- Iron of the rotor in a two-pole, 400 Hz induction motor, 0.33 N m at up to 24,000 rpm.
- Stator round it: 26 mm bore, 60 mm long, 12 slots. The air gap should be 0.3 mm, with about 0.5 T in it.
- Shaft through it: a seat of 15.03 mm, 60 mm long, ending at a 16 mm shoulder. The torque passes to the shaft without a key.
- An aluminium cage, bars and end rings in one, will be cast through it afterwards; no metal may leak into the air gap.
- The motor should start and run without cogging.
- We need 3,000 a year.

Passing 12 stator slots a turn ripples the field, which would heat solid iron, so the stack is built from 0.35 mm electrical steel. That makes about 170 sheets a rotor, half a million a year, which pays for a stamping tool. The sheets interlock as they are stamped and are then ground inside and outside.

The outside is 25.4 mm for the 0.3 mm gap. The bore is 15 mm, 0.03 mm under the shaft's seat, and the stack is shrunk on hot.

Sixteen pear-shaped slots leave parallel teeth about 1.6 mm wide, which carry 0.5 x 5.0 / 1.6 = 1.6 T. The slots are closed: a 0.6 mm bridge outside them keeps the cast aluminium in. Toward the bore 1.1 mm of iron remains.

Each sheet is turned slightly on the last, 30 degrees over the length. That is one stator slot, so a bar never meets a whole slot mouth at once, and the torque stays even.

The part in CadQuery (millimetres):

```python
"""Rotor stack."""

import math

import cadquery as cq

STATOR_BORE = 26
STACK_H = 60
AIR_GAP = 0.3
SLOTS = 12
ROTOR_D, ROTOR_BORE = STATOR_BORE - 2 * AIR_GAP, 15
BARS, SKEW = 16, 360 / SLOTS
BAR_OUTER_R, BAR_OUTER_W, BAR_INNER_R, BAR_INNER_W = 10.8, 2.6, 9.7, 2.2  # the round ends of a pear-shaped bar


def skewed_bar():
    flank = math.radians(90 + 180 / BARS)  # leaves the teeth parallel
    outer_x = BAR_OUTER_R + BAR_OUTER_W / 2 * math.cos(flank)
    outer_y = BAR_OUTER_W / 2 * math.sin(flank)
    inner_x = BAR_INNER_R + BAR_INNER_W / 2 * math.cos(flank)
    inner_y = BAR_INNER_W / 2 * math.sin(flank)
    return (
        cq.Workplane("XY")
        .moveTo(outer_x, -outer_y)
        .threePointArc((BAR_OUTER_R + BAR_OUTER_W / 2, 0), (outer_x, outer_y))
        .lineTo(inner_x, inner_y)
        .threePointArc((BAR_INNER_R - BAR_INNER_W / 2, 0), (inner_x, -inner_y))
        .close()
        .twistExtrude(STACK_H, SKEW)
    )


stock = 0

bar = skewed_bar().val()
bars = cq.Workplane("XY").polarArray(0, 0, 360, BARS).eachpoint(lambda loc: bar.moved(loc))

result = (
    cq.Workplane("XY")
    .circle((ROTOR_D + stock) / 2)
    .circle((ROTOR_BORE - stock) / 2)
    .extrude(STACK_H)
    .cut(bars)
)
```
